I need a stand-off for the return pulley of a toothed belt drive. The pulley runs out in the belt's plane, away from the plate that tensions it.

Datum: the tension plate's outer face. The plate is 30 mm wide and 10 mm thick, with an M8 thread. The pulley's bearing hub has a flat end face 16 mm in diameter and an 8.1 mm bore; that face must sit 57 mm from the datum, and the belt's centre is 12 mm further out. The pulley's rim, 35 mm in diameter, turns 2 mm beyond the hub's near face. An M8 x 90 screw runs through hub and stand-off into the plate.

Both belt strands together pull sideways with up to 650 N. The belt must stay square to the pulley. Dry indoor use. Three per machine, so 300 a year.

The pull acts 69 mm from the plate, so this is a short cantilever held by one screw: 650 N x 69 mm = 45 N m. A wide foot matters more than strength. I turn it from 6061 bar, 26 mm in diameter, which still fits on the 30 mm plate.

With an 8.5 mm bore, the foot stays closed all round if the screw clamps with at least 45 N m / 3.5 mm = 13 kN, which an M8 can give. A 16 mm post, as slim as the hub, would need over 17 kN, about the limit of a common M8. Bending stress at the foot is only 30 MPa, and the belt's centre moves about 0.05 mm, so the belt stays square.

The length is 57 mm, with both ends faced square. Outer edges have 0.5 mm chamfers. It needs no thread or finish.

The model, in FreeCAD:

```python
"""Idler post."""

import FreeCAD as App
import Part
from FreeCAD import Vector

BELT_Z = 53
PILLAR_L = 26
TENSIONER = ((-13, 54), 30, 10)
IDLER_POST_D, IDLER_HALF = 26, 12
BELT_RISE = PILLAR_L + BELT_Z
IDLER_POST_L = BELT_RISE - IDLER_HALF - TENSIONER[2]


def turned(profile):
    """Revolves (radius, z) corners about z."""
    points = [Vector(r, 0, z) for r, z in profile]
    face = Part.Face(Part.makePolygon(points + points[:1]))
    return face.revolve(Vector(0, 0, 0), Vector(0, 0, 1), 360)


def sleeve(d, bore, z0, z1, edge=0.5):
    r = d / 2
    return [(bore / 2, z0), (r - edge, z0), (r, z0 + edge), (r, z1 - edge), (r - edge, z1), (bore / 2, z1)]


IDLER_POST_PROFILE = sleeve(IDLER_POST_D, 8.5, 0, IDLER_POST_L)

result = turned(IDLER_POST_PROFILE)
Part.show(result)
```
